- The handle by which a user draws back the push rod of a sealant gun, often with sticky or gloved fingers.
- Datum: the rod's shoulder. Ahead of it the rod is 8 mm across; behind it is an M5 stud, 10 mm long.
- An M5 lock nut, 8 mm across flats, holds the knob. Its hexagon is 4.7 mm high and its collar adds 1.5 mm.
- The front face must lie 5.5 mm ahead of the shoulder. There it meets a flat steel plate 20 mm wide and ends the rod's forward travel.
- At that point the user must still get fingers behind the handle.
- Worst load: 1,950 N, if the user squeezes on at the end of travel. The nut then pulls the knob against the plate.
- Yearly need: 50,000.

Fingers need an edge to pull on even when the knob is home. So a slim hub, 13 mm across at the plate, widens to a 40 mm rim whose front edge stands about 12 mm off the plate.

The knob is moulded in PA6-GF30 and parted round the rim. The rear face is dished, which keeps the walls even, and a 12 mm boss stands in its centre.

The rod enters a socket 5.5 mm deep and its shoulder bears on a 2.5 mm floor. Behind the floor, a hexagonal pocket 8.1 mm across flats catches the nut. The knob itself then turns the nut on the stud, and no spanner has to reach into the dish.

The floor is the weak place. At 1,950 N the nut shears it at about 1,950 / (π × 8 × 2.5) = 31 MPa. Glass-filled nylon should hold that, but a test has to show it.

The model, in CadQuery:

```python
"""Knob. z = 0 is the front face and z runs to the rear; the rod's shoulder, the brief's datum, is at z = 5.5."""

from math import cos, radians, sin, tan
import cadquery as cq


def tand(angle):
    return tan(radians(angle))


MOULD_DRAFT = 0.6
GUIDE_D = 8.2
KNOB_D, KNOB_L, KNOB_HUB_D, KNOB_BOSS_D, KNOB_BOSS_Z = 40, 16, 13, 12, 13
KNOB_SOCKET, KNOB_FLOOR, KNOB_HOLE = 5.5, 2.5, 5.5
NUT_AF = 8
SIDE = "XZ"


def outline(*corners):
    """A face through corners (u, v) or (u, v, radius)."""
    points = [c[:2] for c in corners]
    shape = cq.Sketch().polygon(points + points[:1])
    for c in corners:
        if len(c) > 2:
            corner = cq.selectors.NearestToPointSelector((c[0], c[1], 0))
            shape = shape.reset().vertices(corner).fillet(c[2])
    return shape.reset()


def turned(*corners):
    """A body of revolution from the corners of its half section."""
    return cq.Workplane(SIDE).placeSketch(outline(*corners)).revolve(360, (0, 0, 0), (0, 1, 0))


def hexagon(across_flats):
    """Corners of a hexagon, the first on +x."""
    radius = across_flats / 2 / cos(radians(30))
    return [(radius * cos(radians(a)), radius * sin(radians(a))) for a in range(0, 360, 60)]


r, boss, socket, hole = KNOB_D / 2, KNOB_BOSS_D / 2, GUIDE_D / 2, KNOB_HOLE / 2
outside = [(KNOB_HUB_D / 2, 0, 0.6), (9.3, 8.5, 9), (r, KNOB_L - 3, 1.8), (r, KNOB_L, 1.5)]
dish = [(r - 2.5, KNOB_L, 2), (boss + 0.3, 9.8, 0.8), (boss, KNOB_BOSS_Z, 0.6)]
knob = turned(
    *outside,
    *dish,
    (hole, KNOB_BOSS_Z),
    (hole, KNOB_SOCKET),
    (socket, KNOB_SOCKET, 0.3),
    (socket + KNOB_SOCKET * tand(MOULD_DRAFT), 0),
)

# pocket that holds the nut
pocket_af = NUT_AF + 0.1
pocket = (
    cq.Workplane("XY", origin=(0, 0, KNOB_SOCKET + KNOB_FLOOR))
    .polyline(hexagon(pocket_af))
    .close()
    .workplane(offset=KNOB_L)
    .polyline(hexagon(pocket_af + 2 * KNOB_L * tand(MOULD_DRAFT)))
    .close()
    .loft(ruled=True)
)

result = knob.cut(pocket)
```
